An upright 4 mm rod braces the lower tubing of a flugelhorn against the valve block. At its upper end it needs a fitting that fastens it to a tube.

- The tube is a straight ferrule, 13.5 mm outside and 11 mm long. The rod meets it square, pointing at its axis, 5 mm from one end.
- The rod's end stops 4.25 mm from the tube's surface and may vary by a quarter of a millimetre.
- Design for the player's whole push of 60 N acting along the rod.
- The joint to the tube must spread the load, and neither joint may need a screw.
- It sits in plain view and is touched by sweaty hands.
- 400 a year.

A rod soldered end-on would have only its own small section to hold it. The flange gives it a socket and a wider foot. The socket is 4.05 mm in bore and 4 mm deep, with its mouth 8 mm above the tube. The rod enters 3.75 mm, and the 0.25 mm left at the bottom takes up sawing error. Allowing for a chamfer on the rod's end, the solder round it covers about 40 mm², so 60 N gives 1.5 MPa.

The foot is an oval, 10.5 mm along the tube and 8.5 mm across, hollowed to the tube's 6.75 mm radius and 1.2 mm thick. Its tip stands 0.25 mm past the ferrule's nearer end, which costs the solder under it less than 1% of its area. The socket tapers from the foot to 5.6 mm at its mouth, which leaves almost 0.8 mm of wall round the rod.

A curved oval foot with a tapered boss is slow to machine, so it is investment-cast in CC754S brass, drilled, and nickel-plated against sweat.

CAD program (FreeCAD, mm):

```python
"""Upper flange, drawn upside down: the tube's surface is at z = 0 and the rod enters from above."""

import FreeCAD as App
import Part
from FreeCAD import Vector

PLAY = 0.05
LAP = 3
ROD_D = 4
FERRULE_D = 13.5
FOOT_T = 1.2
SMALL_FOOT = (10.5, 8.5)
SOCKET_D = 5.6
SOCKET_H = 8
SOCKET_DEPTH = 4


def foot(size, r):
    """An oval flange on a tube that lies along x; it has a socket for a rod."""
    seat = Vector(size[0], 0, -r)
    along = Vector(-1, 0, 0)
    socket = Part.makeCone(ROD_D, SOCKET_D / 2, LAP + SOCKET_H, Vector(0, 0, -LAP))
    hole = Part.makeCylinder(
        (ROD_D + PLAY) / 2, SOCKET_DEPTH, Vector(0, 0, SOCKET_H - SOCKET_DEPTH)
    )
    ellipse = Part.Ellipse(Vector(0, 0, 0), size[0] / 2, size[1] / 2)
    oval = Part.Face(Part.Wire(ellipse.toShape()))
    flange = oval.extrude(Vector(0, 0, r)).fuse(oval.extrude(Vector(0, 0, -r)))
    return (
        flange.common(Part.makeCylinder(r + FOOT_T, 2 * size[0], seat, along))
        .fuse(socket)
        .cut(hole)
        .cut(Part.makeCylinder(r, 2 * size[0], seat, along))
    )


result = foot(SMALL_FOOT, FERRULE_D / 2)
Part.show(result)
```
